In a valve actuator's gear train, one pinion has to drive a gear that slides along it when the valve is released by hand. Heights start at the lower of two plates, 24 mm apart.

- It runs free on a hardened 2.5 mm pin, at about 64 rpm.
- The sliding gear is hardened steel: 50 teeth, module 0.6, 20°, shift -0.4, at 18.6 mm centres. It lies from 14 to 17 mm, and moves down by up to 7.5 mm in mesh and under load. Ratio 50 : 12.
- A plastic wheel is pressed on from below, from 0.5 to 5.5 mm, and drives it. Its bore is 8 mm, with twelve keys that reach in to 6.7 mm between the teeth.
- From 20.6 to 23.3 mm another wheel's teeth pass 2.7 mm from the axis.
- Torque: up to 0.15 N m.
- Greased for life; 20,000 a year.

Steel rubs this part inside and out: the pin in its bore, and the gear that slides along its teeth. Phosphor bronze runs well against both. It is turned, drilled and parted from bar in one chucking, then hobbed on its bore.

The twelve teeth run from 0.25 to 17.3 mm, so the sliding gear keeps its full 3 mm of face at both ends of travel. A shift of +0.4 matches its wheel and thickens the roots.

The same teeth also carry the plastic wheel. Below 5.5 mm their tips are turned down from 8.9 to 8.08 mm, which centres the wheel with a light press. The step above stops it, and the wheel's keys take the torque between the teeth.

Above the teeth the hub is only 4.5 mm across, so the passing wheel clears it by 0.45 mm. It ends 0.25 mm short of the upper plate.

CAD program (FreeCAD, mm):

```python
"""Second pinion. Long enough to stay in mesh while the release gear slides; of bronze, since it runs on steel inside and out."""

import math
import FreeCAD as App
import Part
from FreeCAD import Vector

DEDENDUM = 1.25  # in modules
MODULE, BACKLASH = 0.6, 0.12
PINION_TEETH, SHIFT, PRESSURE_ANGLE = 12, 0.4, 20  # the wheels are shifted back as far
PINION_SHARE = 0.3  # of the backlash
END_PLAY = 0.25
METAL_PLAY = 0.05
PINION_SPAN, WHEEL_SPAN = (END_PLAY, 17.3), (2.5, 5.5)  # spans of the teeth above the lower plate
HUB_D, PIN_D = 4.5, 2.5
WHEEL_SEAT_D = 8.08
GAP = 24


def polar(radius, angle, z=0):
    return Vector(radius * math.cos(math.radians(angle)), radius * math.sin(math.radians(angle)), z)


def toothed(z):
    """Involute outline with round roots and a tooth on +x."""
    m, teeth = MODULE, PINION_TEETH
    alpha, pitch = math.radians(PRESSURE_ANGLE), 360 / teeth
    base = m * teeth / 2 * math.cos(alpha)
    tip = m * (teeth / 2 + 1 + SHIFT)
    root = m * (teeth / 2 - DEDENDUM + SHIFT)
    thickness = m * (math.pi / 2 + 2 * SHIFT * math.tan(alpha)) - BACKLASH * PINION_SHARE

    def involute(angle):
        return math.tan(angle) - angle

    def half(r):
        return math.degrees(thickness / (m * teeth) + involute(alpha) - involute(math.acos(min(base / r, 1))))

    def flank(points):
        curve = Part.BSplineCurve()
        curve.interpolate(points)
        return curve.toShape()

    foot = max(base, root + 0.3 * m)
    radii = [foot + (tip - foot) * share for share in (0, 0.1, 0.35, 0.65, 1)]
    edges = []
    for k in range(teeth):
        at = k * pitch
        edges.append(flank([polar(r, at - half(r), z) for r in radii]))
        edges.append(Part.Arc(polar(tip, at - half(tip), z), polar(tip, at, z), polar(tip, at + half(tip), z)).toShape())
        edges.append(flank([polar(r, at + half(r), z) for r in reversed(radii)]))
        edges.append(Part.Arc(polar(foot, at + half(foot), z), polar(root, at + pitch / 2, z), polar(foot, at + pitch - half(foot), z)).toShape())
    return Part.Face(Part.Wire(edges))


tip_d = MODULE * (PINION_TEETH + 2 + 2 * SHIFT)
tip, seat = tip_d / 2 + 0.1, WHEEL_SEAT_D / 2
top = GAP - END_PLAY

pinion = toothed(PINION_SPAN[0]).extrude(Vector(0, 0, PINION_SPAN[1] - PINION_SPAN[0]))

# Seat of the wheel
seat_length = WHEEL_SPAN[1] - END_PLAY
ring = Part.makeCylinder(tip, seat_length, Vector(0, 0, END_PLAY)).cut(
    Part.makeCylinder(seat, seat_length, Vector(0, 0, END_PLAY)))
pinion = pinion.cut(ring)

# Hub
hub = Part.makeCylinder(HUB_D / 2, top - PINION_SPAN[1], Vector(0, 0, PINION_SPAN[1]))
pinion = pinion.fuse(hub).removeSplitter()

# Bore for the pin, with a lead-in chamfer at the top
bore_r = (PIN_D + METAL_PLAY) / 2
size = 0.3
depth = size + 0.2
pinion = pinion.cut(Part.makeCylinder(bore_r, 2 * GAP, Vector(0, 0, -GAP)))
pinion = pinion.cut(Part.makeCone(bore_r + size - depth, bore_r + size, depth, Vector(0, 0, top - depth)))

result = pinion
Part.show(result)
```
